- Supports the upper end of a fixed gear pin in the moulded plastic cover of a mini servo.
- Datum: the thrust face against which the gear below runs; mm.
- Pin: hardened, 1.490 to 1.492 in diameter, ending 2.5 above the datum. The cover is pushed down over it during assembly, unseen.
- Cover: a round boss, 4.8 in diameter, moulded with a hole to suit; its lower face is 0.3 above the datum, and its plastic ends about 3.4 above it.
- Side load from the gear teeth: about 100 N at stall, in both directions.
- The gear slides on the thrust face at up to 234 rpm, greased.
- 20,000 a year.

The plastic is the weak partner. Straight in the cover, the pin would press with 100 / (1.49 x 2.2) = 31 MPa at each reversal. A bush with a 3 mm body spreads the load over 2.2 mm of boss, and the pressure falls to 15 MPa.

Brass C360 turns easily and runs well against a greased steel gear. A flange 3.6 mm across and 0.3 mm thick fills the gap under the boss, takes the gear's thrust and sets how deep the bush goes. The body is knurled to 3.03 mm and pressed into a 3 mm hole.

The bore has to be a push fit, so the cover can still go on and come off. At 1.49 mm, the pin's least diameter, it would not be: the pin can be 0.002 mm larger, and would then have to be pressed in. The bore is therefore 1.5 mm H7 (1.500 to 1.510 mm), which leaves 0.008 to 0.020 mm of play. A 90° countersink, 0.15 mm deep, leads the pin in. At 2.5 mm long, the bush ends level with the pin.

CAD program (build123d, mm):

```python
"""Cover bush."""

from build123d import *

GEAR_LEAD_IN = 0.15  # depth of the countersink
CENTRE_PIN = (1.49, 13.8)
BUSH_D, BUSH_GRIP, BUSH_FLANGE_D, BUSH_FLANGE = 3, 0.03, 3.6, 0.3  # knurled
PIN_PLAY = 0.01  # makes the bore 1.5 H7, a push fit on the thickest pin too
COVER_BUSH = (CENTRE_PIN[0] + PIN_PLAY, 2.5)  # bore and length
DOWN = (Align.CENTER, Align.CENTER, Align.MAX)


def flanged_bush(bore, length):
    """A brass bush with a knurled seat; its origin lies in the thrust face. Drawn upside down: the body hangs below that face, and in the servo it stands above it."""
    with BuildPart() as bush:
        Cylinder((BUSH_D + BUSH_GRIP) / 2, length, align=DOWN)
        chamfer(bush.edges().group_by(Axis.Z)[0], 0.2)
        Cylinder(BUSH_FLANGE_D / 2, BUSH_FLANGE, align=DOWN)
        CounterSinkHole(bore / 2, bore / 2 + GEAR_LEAD_IN, length, 90)
    return bush.part


result = flanged_bush(*COVER_BUSH)
```
